A welding hose runs along the outside of a robot's upper arm. A two-part clamp round the arm's tube guides it, and this is the half with the screw heads. Distances are from the tube's axis, along the plane where the halves meet.

- The tube is aluminium, 110 mm in diameter with a 2.5 mm wall, and must not be dented.
- The hose, 26 mm in diameter, has its centre at 97 mm and must slide as the arm moves.
- The other half stops 0.5 mm short of the common plane. It has M5 threads square to that plane, at −67, 69.5 and 121 mm, for M5 × 16 screws, and needs 7.5 mm of engagement.
- The hose may drag along the tube with 150 N.
- 1,500 a year.

The outline is flat, with two arcs and three ears, so the strap is laser cut from 12 mm plate of 6061-T6 and then cross drilled. No tooling is needed at 1,500 a year.

Like its partner, it stops 0.5 mm short of the common plane. The 1 mm gap lets the screws draw the 6 mm band onto the tube. At a gentle 1 N m each M5 pulls about 1 kN, so the two beside the tube grip it with 2 × 0.15 × 2000 = 600 N against a drag of 150.

The ears are 8 mm high, which leaves 7.5 mm of an M5 × 16 for the other half. The middle screw stands between the tube's band, which ends at 61 mm, and the hose's, which begins at 78, so its head is free on both sides.

The hose eye is 28 mm, 1 mm larger than the hose all round, with 1 mm chamfers on both faces that keep the edges from cutting the rubber.

The part in OpenSCAD (millimetres):

```openscad
// Upper clamp strap.

$fn = 360;
eps = 0.01;

CLEAR = 5.5;
UPPER_R = 55;
CLAMP_T = 12;
CLAMP_BAND = 6;
CLAMP_EAR = 8;
CLAMP_GAP = 0.5;
HOSE_D = 26;
HOSE_EYE = 28;  // the hose slides
EYE_CHAMFER = 1;

// The hose's distance from the tube's axis, and the places of the three screws.
eye = UPPER_R + 2 * CLAMP_BAND + HOSE_D / 2 + 17;
screws = [
    -UPPER_R - CLAMP_BAND - 6,
    UPPER_R + CLAMP_BAND + 8.5,
    eye + HOSE_EYE / 2 + CLAMP_BAND + 4
];

module rounded_rectangle(size, r) {
    offset(r = r)
        square([size[0] - 2 * r, size[1] - 2 * r], center = true);
}

module clamp_blank() {
    translate([0, 0, -CLAMP_T / 2])
        linear_extrude(CLAMP_T)
            difference() {
                union() {
                    translate([(screws[0] + screws[2]) / 2, 0])
                        rounded_rectangle([screws[2] - screws[0] + 12, 2 * CLAMP_EAR], 1.5);
                    circle(UPPER_R + CLAMP_BAND);
                    translate([eye, 0])
                        circle(HOSE_EYE / 2 + CLAMP_BAND - 1);
                }
                circle(UPPER_R);
                translate([eye, 0])
                    circle(HOSE_EYE / 2);
                translate([-2 * eye, CLAMP_GAP - eye])
                    square([4 * eye, eye]);
            }
}

module eye_chamfer() {
    translate([0, 0, CLAMP_T / 2 - EYE_CHAMFER])
        cylinder(
            h = EYE_CHAMFER + eps,
            r1 = HOSE_EYE / 2,
            r2 = HOSE_EYE / 2 + EYE_CHAMFER + eps
        );
}

difference() {
    clamp_blank();
    for (a = [0, 180])
        translate([eye, 0, 0])
            rotate([a, 0, 0])
                eye_chamfer();
    for (x = screws)
        translate([x, 0, 0])
            rotate([-90, 0, 0])
                cylinder(h = CLAMP_EAR + eps, d = CLEAR);
}
```
